A robot's servo motors read their angle from a disc magnet, 6 mm across and 2.5 thick, that turns with the rear end of the steel shaft; this part carries the magnet. Measured from the shaft's end face, the magnet's outer face must lie at 4.5 mm, with the sensor 1 mm beyond it. The sensor needs 35 to 70 mT, and steel close behind the magnet would weaken the field. The shaft has a central hole 4 mm across and 5.5 deep, and the holder turns inside a 10 mm hole in the motor's end shield, at up to 6000 rpm, dry and warm. We need 2,400 a year.

The magnet must be kept away from the steel, so the holder has to be non-magnetic. I choose free-cutting brass, which turns cleanly at this size.

The magnet's face lies at 4.5 mm and the magnet is 2.5 thick, so 2 mm of brass remains between it and the shaft. I expect about 50 mT at the sensor, the middle of its range. The head is 8 mm across and 4 long, which leaves 1 mm all round in the shield's hole. Its pocket is 6.1 across and 2 deep: the magnet is bonded in and stands 0.5 proud, so the brass rim stays further from the sensor than the magnet does.

A 3.96 mm stem, 5 long, centres the holder in the shaft and leaves 0.5 at the bottom for surplus adhesive. The load is only the magnet's own inertia, so bonding is enough. All of it is turned, from both ends.

CAD program (CadQuery, mm):

```python
"""Magnet holder. Brass keeps the encoder's magnet 2 mm off the steel shaft: about 50 mT reach the sensor, which needs 35 to 70.
z = 0 is the shaft's end face; the magnet lies toward -z and the stem toward +z."""

import cadquery as cq

SLIP = 0.04
MAGNET = (6, 2.5)
HOLDER_LONG = 4
HOLDER_STEM = (4, 5)
STUB = 8
CHAMFER = 0.2

result = (
    cq.Workplane("XY")
    .circle(STUB / 2)
    .extrude(-HOLDER_LONG)
    .edges("%CIRCLE")
    .chamfer(CHAMFER)
    # stem
    .faces(">Z")
    .workplane()
    .circle((HOLDER_STEM[0] - SLIP) / 2)
    .extrude(HOLDER_STEM[1])
    .faces(">Z")
    .edges()
    .chamfer(CHAMFER)
    # magnet seat
    .faces("<Z")
    .workplane()
    .circle((MAGNET[0] + 0.1) / 2)
    .cutBlind(-(MAGNET[1] - 0.5))
)
```
